A sensing roller on a belt rig hangs under a carriage that slides up and down on four guide shafts. This plate holds the guides and takes the carriage's upward push.

Origin: the roller's centre line on the plate's top face, y to the rear.
- An M8 setting stud comes down through the origin, locked by a nut 13 mm across flats on top. The carriage's load cell pushes up against it, with 34 N in use and 100 N at the cell's limit.
- Four ball bushes sit at x ±20, y ±15. The body is 13 mm in diameter and reaches 19 mm below its flange. The flange is 18 mm in x and 28 mm in y, with M3 screws 10.5 mm either side in y.
- An upright 12 mm thick supports the plate from below, with its middle at y 46 and M5 threads at x ±20.

One a year, indoors, seen from above.

The plate is a short cantilever. At the upright's front face, 40 mm from the stud, 100 N gives 4 N m. A section of 60 x 10 mm takes that at 4 N/mm² and bends less than 0.01 mm, so the roller's height stays where the stud puts it.

Ten millimetres also gives the M8 stud eight turns of thread, and the bush bodies still reach through.

The outline is 60 x 82 mm, just enough to support the bush flanges and cover the upright. I mill it from 6061-T6 and bore all four 13 mm holes in one set-up, because shafts that are not parallel would bind and falsify the reading. A 0.3 mm chamfer leads each bush in.

The eight M3 holes are tapped through. The two M5 screws into the upright sit in counterbores 5.2 mm deep, so their heads are below the surface. The plate is anodised black.

CAD program (FreeCAD, mm):

```python
"""Top plate."""

import FreeCAD as App
import Part
from FreeCAD import Vector

CLEAR = {2: 2.4, 2.5: 2.9, 3: 3.4, 4: 4.5, 5: 5.5}
SINK = {3: (6, 3.4), 4: (8, 4.4), 5: (9.5, 5.2)}  # counterbores: diameter, depth
EDGE = 0.3  # broken edges
PLATE_Y = 166
PLATE_T = 12
BACK_Y = PLATE_Y + PLATE_T
BELT_Y = 138
GUIDES = [(x, y) for y in (-15, 15) for x in (-20, 20)]
MOUNT_W = 60
MOUNT_FRONT = 30
MOUNT_T = 10
UPRIGHT_T = 12
UPRIGHT_SCREW_X = 20
BUSH_D = 13
BUSH_SCREW_Y = 10.5
UPRIGHT_Y = BACK_Y - BELT_Y + UPRIGHT_T / 2
MOUNT_SCREWS = [(s * UPRIGHT_SCREW_X, UPRIGHT_Y) for s in (-1, 1)]
BUSH_SCREWS = [(x, y + s * BUSH_SCREW_Y) for x, y in GUIDES for s in (-1, 1)]
DOWN = Vector(0, 0, -1)

plate = Part.makeBox(
    MOUNT_W,
    MOUNT_FRONT + UPRIGHT_Y + UPRIGHT_T / 2,
    MOUNT_T,
    Vector(-MOUNT_W / 2, -MOUNT_FRONT, -MOUNT_T),
)
corners = [e for e in plate.Edges if abs(e.CenterOfMass.z + MOUNT_T / 2) < 0.01]
plate = plate.makeFillet(2, corners)
plate = plate.makeChamfer(EDGE, [e for e in plate.Edges if e.CenterOfMass.z > -0.01])

holes = [Part.makeCylinder(8 / 2, MOUNT_T, Vector(0, 0, 0), DOWN)]
for x, y in GUIDES:
    sink_r = BUSH_D / 2 + EDGE
    holes.append(Part.makeCylinder(BUSH_D / 2, MOUNT_T, Vector(x, y, 0), DOWN))
    holes.append(Part.makeCone(sink_r, 0, sink_r, Vector(x, y, 0), DOWN))
for x, y in BUSH_SCREWS:
    holes.append(Part.makeCylinder(3 / 2, MOUNT_T, Vector(x, y, 0), DOWN))
for x, y in MOUNT_SCREWS:
    holes.append(Part.makeCylinder(CLEAR[5] / 2, MOUNT_T, Vector(x, y, 0), DOWN))
    holes.append(Part.makeCylinder(SINK[5][0] / 2, SINK[5][1], Vector(x, y, 0), DOWN))

result = plate.cut(holes).removeSplitter()
Part.show(result)
```
